Half way up a robot's lower arm, a thick supply hose is held by a padded block clamp. The clamp's screws don't line up with the threads in the arm, so a part is needed between the two.

- Arm: a flat milled pad with two M8 threads, 150 mm apart. Their midpoint is the datum and their line is x.
- Clamp: 112 mm across the hose, 50 mm along it and 100 mm high. Two M8 × 110 screws go in from above, 92 mm apart, centred on the datum. Seen from outside, their line is turned 12° clockwise from x, because the hose leans.
- The arm's screws must be reachable beside the clamp.
- Load: 300 N from the hose in any direction, 50 mm above the clamp's foot.
- Exposed to weld spatter.
- One per robot, 3,000 robots a year.

A flat bar with two pairs of holes turns the clamp by 12° without an angled casting. It is laser-cut from S235, tapped, tumbled and powder-coated, with the M8 threads plugged so that the clamp's screws still go in.

The clamp's screws reach 110 − 100 = 10 mm into the plate. At 12 mm thick it gives them 1.25 diameters of thread, and they stop short of the arm. The load hardly matters: 300 N at 50 mm is 15 N m, on a plate that lies on the pad.

The plate is 220 mm long. Its 9 mm holes at ±75 mm lie outside the clamp, whose turned corner reaches 60 mm, so 8 mm remains beside each screw head for the key. The M8 threads sit at (45, −9.6) and (−45, 9.6) mm. The plate is 54 mm wide, and the clamp's corners overhang it by about 9 mm. That is harmless, since the screws pull close to the middle line.

The model, in CadQuery:

```python
"""Hose saddle."""

import cadquery as cq

CLEAR = {4: 4.5, 5: 5.5, 6: 6.6, 8: 9, 10: 11, 12: 13.5, 16: 17.5, 20: 24}

HOSE_CLAMP_PITCH, HOSE_CLAMP_SCREW = 92, 8
SADDLE = (220, 54, 12)
SADDLE_BOLTS = [(-75, 0), (75, 0)]
SADDLE_LEAN = -12  # the clamp leans with the hose, toward the back of the elbow

width, length, t = SADDLE

plate = (
    cq.Workplane("XY")
    .box(width, length, t, centered=(True, True, False))
    .edges("|Z")
    .fillet(10)
)
bolt_holes = cq.Workplane("XY").pushPoints(SADDLE_BOLTS).circle(CLEAR[8] / 2).extrude(t)
taps = (
    cq.Workplane("XY")
    .polarArray(HOSE_CLAMP_PITCH / 2, SADDLE_LEAN, 360, 2)
    .circle(HOSE_CLAMP_SCREW / 2)
    .extrude(t)
)

result = plate.cut(bolt_holes).cut(taps)
```
